A 2U rack box lies on the rack's shelf rails, which carry its weight; it is held to the left post, and pulled out of the rack, by a bracket on its side wall; a pull of 200 N on the handle acts straight forward. Measured left from the box's centreline (x), back from its front face (y) and up from its underside (z), the wall's outer face is at x 220, with 3 mm pegs 0.5 high at y 40, z 20 and 68, and an M3 screw at y 28, z 79. The post's face is at y 6; a captive rack screw with a 6.8 mm shank, flared to 8.2 at the back, sits at x 232.55, z 21.8, the handle's M3 threads are at the same x, z 51.5 and 80.5, and a plastic skirt surrounds the bracket at x 240.1, z 1.2 and 86.8, with 4.8 mm corners; 2,000 a year.

Everything behind the front plate must lie flush against the post, so the rack screw's flare and the handle's screw heads sink into countersinks at the back. An M3 countersunk head is 1.86 mm deep, which calls for 2 mm sheet.

The handle's pull confirms that thickness. 200 N at 11.6 mm from the middle of the side flange gives 2,320 N mm; on 84 x 2² / 6 = 56 mm³ that is 41 MPa, or 83 if half the height works. Sheet of 1 mm would see four times as much.

Galvanised steel is laser cut, bent once and countersunk. The side flange runs back to y 50 and is spot-welded to the wall, placed by two 3.2 mm holes over the pegs. The M3 screw gets a 4 mm hole to take up errors of bend and weld. The tip ends at x 239.4, 0.7 mm inside the skirt, with 4.5 mm corners.

The part in FreeCAD (millimetres):

```python
"""Left ear. Here x runs to the right from the box's centreline, so the ear lies at negative x."""

import FreeCAD as App
import Part
from FreeCAD import Vector

EAR_T = 2
CLEAR_D = 3.4
FLOAT_D = 4
HANDLE_HEAD = 6.72
PEG_HOLE = 3.2
PEG_YS = (40, 195)
H = 88
BODY_W = 440
SIDE_X = BODY_W / 2
EAR_Y, EAR_X, EAR_H, EAR_R = 6, 239.4, 84, 4.5  # the steel ears' back, tip, height and corners
EAR_END, EAR_SCREW = 50, (28, 79)  # their flanges on the side walls
LEG_Y = EAR_Y - EAR_T
RACK_X, RACK_Z = 465.1 / 2, 21.8  # EIA-310: middle hole of the lower unit
HANDLE_Z = 66
HANDLE_PITCH = 29
RACK_SHANK = 6.8
RACK_FLARE = 8.2
SIDES = (-1, 1)

EAR_PEGS = [(PEG_YS[0], H / 2 + k * 24) for k in SIDES]
HANDLE_SEATS = [(HANDLE_Z + k * HANDLE_PITCH / 2, -RACK_X) for k in SIDES]


def edge_at(shape, x, y, z):
    point = Vector(x, y, z)
    return min(shape.Edges, key=lambda e: e.CenterOfMass.distanceToPoint(point))


def side_hole(y, z, d):
    return Part.makeCylinder(d / 2, EAR_T, Vector(-SIDE_X, y, z), Vector(-1, 0, 0))


def csk_hole(z, x, d, head):
    top, down = Vector(x, EAR_Y, z), Vector(0, -1, 0)
    shank = Part.makeCylinder(d / 2, EAR_T, top, down)
    flare = Part.makeCone(head / 2, head / 2 - EAR_T, EAR_T, top, down)
    return shank.fuse(flare)


# the bent sheet
z0 = (H - EAR_H) / 2
outline = [
    Vector(-SIDE_X, EAR_END, z0),
    Vector(-SIDE_X, LEG_Y, z0),
    Vector(-EAR_X, LEG_Y, z0),
    Vector(-EAR_X, EAR_Y, z0),
    Vector(-SIDE_X - EAR_T, EAR_Y, z0),
    Vector(-SIDE_X - EAR_T, EAR_END, z0),
]
ear = Part.Face(Part.makePolygon(outline + outline[:1])).extrude(Vector(0, 0, EAR_H))
ear = ear.makeFillet(EAR_T, [edge_at(ear, -SIDE_X - EAR_T, EAR_Y, H / 2)])
ear = ear.makeFillet(2 * EAR_T, [edge_at(ear, -SIDE_X, LEG_Y, H / 2)])
ear = ear.makeFillet(
    EAR_R,
    [edge_at(ear, -EAR_X, EAR_Y - EAR_T / 2, H / 2 + k * EAR_H / 2) for k in SIDES],
)

# holes in the side flange
ear = ear.cut(side_hole(*EAR_SCREW, FLOAT_D))
for y, z in EAR_PEGS:
    ear = ear.cut(side_hole(y, z, PEG_HOLE))

# countersunk holes for the rack screw and the handle
ear = ear.cut(csk_hole(RACK_Z, -RACK_X, RACK_SHANK, RACK_FLARE))
for z, x in HANDLE_SEATS:
    ear = ear.cut(csk_hole(z, x, CLEAR_D, HANDLE_HEAD))

result = ear
Part.show(result)
```
